A returning air piston needs a soft stop on the cylinder's end cap. Datum: the cap's inner face.

- The cap has a barb in the middle: a neck 4.2 mm across and 0.6 mm high, then 4.7 mm across up to 1.1 mm. The stop is held by this alone.
- The piston, with a flat face 6.8 mm across, comes to rest 1.8 mm from the cap with 26 N. It must not touch the barb.
- Air enters through a 2.5 mm hole in the barb, or from the side of the chamber, which is 8.4 mm wide. To start the next stroke it must act on the whole piston face.
- Unlubricated air, -10 to 60 °C.
- Needed: 6,000 a year, two in each unit.

The stop has to snap over a barb and then cushion, so it is moulded in thermoplastic urethane.

It is a ring 6.8 mm across, as wide as the piston's flat, and 1.8 mm thick. The lip at its foot is 0.6 mm high with a 4.0 mm hole, which grips the 4.2 mm neck. Above the lip the hole widens to 4.7 mm around the barb. The ring stands 0.7 mm higher than the barb, and that is the room for it to give.

If the piston sealed on the ring, air from the port would push only on the middle. A slot across the top, 1.5 mm wide and 0.7 mm deep, joins the middle to the outside. It goes down just to the level of the barb. The remaining face is about 16 mm², and 26 N load it with 1.6 MPa.

The model, in FreeCAD:

```python
"""Head bumper."""

import FreeCAD as App
import Part
from FreeCAD import Vector

BORE_D = 8
SPIGOT_D = 4.2
SPIGOT_NECK = 0.6
BARB_D = 4.7
HEAD_BUMPER_D, HEAD_BUMPER_T, VENT_W, VENT_DEPTH = 6.8, 1.8, 1.5, 0.7
STRETCH = 0.2


def ring(outer, inner, height):
    body = Part.makeCylinder(outer / 2, height)
    return body.cut(Part.makeCylinder(inner / 2, height))


bumper = ring(HEAD_BUMPER_D, SPIGOT_D - STRETCH, HEAD_BUMPER_T)
bumper = bumper.cut(Part.makeCylinder(BARB_D / 2, HEAD_BUMPER_T, Vector(0, 0, SPIGOT_NECK)))
# Vents let the air reach the whole face of a piston that rests on it
vent = Part.makeBox(
    BORE_D, VENT_W, VENT_DEPTH,
    Vector(-BORE_D / 2, -VENT_W / 2, HEAD_BUMPER_T - VENT_DEPTH),
)
bumper = bumper.cut(vent)

result = bumper.removeSplitter()
Part.show(result)
```
